We need 10,000 plain wheels a year, on which the tracks of a small indoor robot run at up to 0.42 m/s. Each turns on a 626 ball bearing (19 mm outside, 6 mm wide) whose outboard face is the datum and lies flush with the wheel's outer face; the track's inner surface runs 19 mm from the axis, and its two rows of guide horns are 10.8 mm apart, centred 5 mm inboard of the datum. A fixed collar of 19 mm diameter stands 8.5 mm inboard of the datum and keeps the wheel from sliding inward off its bearing, while one wheel may carry 36 N when the robot crosses a ridge.

Ten thousand a year justifies a mould, and acetal wears well against a track and is stiff enough for 36 N. The wheel is 38 mm in diameter and 10 mm wide, which leaves 0.4 mm to the horns on each side.

A solid moulding would sink and warp, so the back is cored out. That leaves a 2.1 mm rim, a 2.2 mm face, a hub of 22 mm diameter, and six ribs between them, 1.0 to 1.3 mm thick so that they don't mark the rim. Drafts of 0.12 mm let it leave the mould.

The bearing's seat can't be left to shrinkage. It is bored after moulding to 18.92 mm, which grips the 19 mm ring with 0.08 mm, a strain of 0.4 % in the hub. A shoulder with a 16 mm opening behind the bearing stops the wheel from moving outward. The hub ends at 8 mm, 0.5 mm short of the collar, which stops it the other way.

CAD program (CadQuery, mm):

```python
"""Wheel. The outer face is z = 0. The back is cored out between six ribs."""

import math

import cadquery as cq

LEAD = 0.5
WHEEL_D, WHEEL_W, WHEEL_WALL, WHEEL_HUB = 38, 10, 2.2, 8
BEARING_W = 6
WHEEL_SEAT = 18.92

rim, seat, draft, hub_end = WHEEL_D / 2, WHEEL_SEAT / 2, 0.12, -WHEEL_HUB
hub = seat + 0.7 * WHEEL_WALL

# half section (r, z), rounded at the outer face and at the floor of the coring
section = (
    cq.Sketch()
    .polygon([
        (seat + LEAD, 0), (seat, -LEAD), (seat, -BEARING_W), (7.95, -BEARING_W),
        (8, hub_end), (hub - draft, hub_end), (hub, -WHEEL_WALL),
        (rim - WHEEL_WALL, -WHEEL_WALL), (rim - WHEEL_WALL + draft, -WHEEL_W),
        (rim, -WHEEL_W), (rim - draft, 0), (seat + LEAD, 0),
    ])
    .vertices(cq.selectors.BoxSelector((hub - 0.01, -WHEEL_WALL - 0.01, -1), (rim - 0.01, 0.01, 1)))
    .fillet(0.6)
)
wheel = cq.Workplane("XZ").placeSketch(section).revolve(360, (0, 0, 0), (0, 1, 0))

rib = (
    cq.Workplane("YZ", origin=(hub - 1, 0, 0))
    .polyline([(-0.65, -1), (-0.5, hub_end + 0.5), (0.5, hub_end + 0.5), (0.65, -1)])
    .close()
    .extrude(rim - WHEEL_WALL - hub + 2)
)
for i in range(6):
    wheel = wheel.union(rib.rotate((0, 0, 0), (0, 0, 1), 60 * i))


def at_rib_root(edge):
    """True for the edges where a rib meets the hub, the floor or the rim."""
    c = edge.Center()
    r = math.hypot(c.x, c.y)
    angle = (math.degrees(math.atan2(c.y, c.x)) + 30) % 60 - 30
    beside_rib = abs(r * math.sin(math.radians(angle))) < 0.7
    in_coring = hub - 1 < r < rim - WHEEL_WALL + 1 and c.z < -WHEEL_WALL + 0.1
    free = edge.geomType() == "LINE" and c.z < hub_end + 0.6
    return beside_rib and in_coring and not free


result = wheel.edges().filter(at_rib_root).fillet(0.4).mirror("XZ")
```
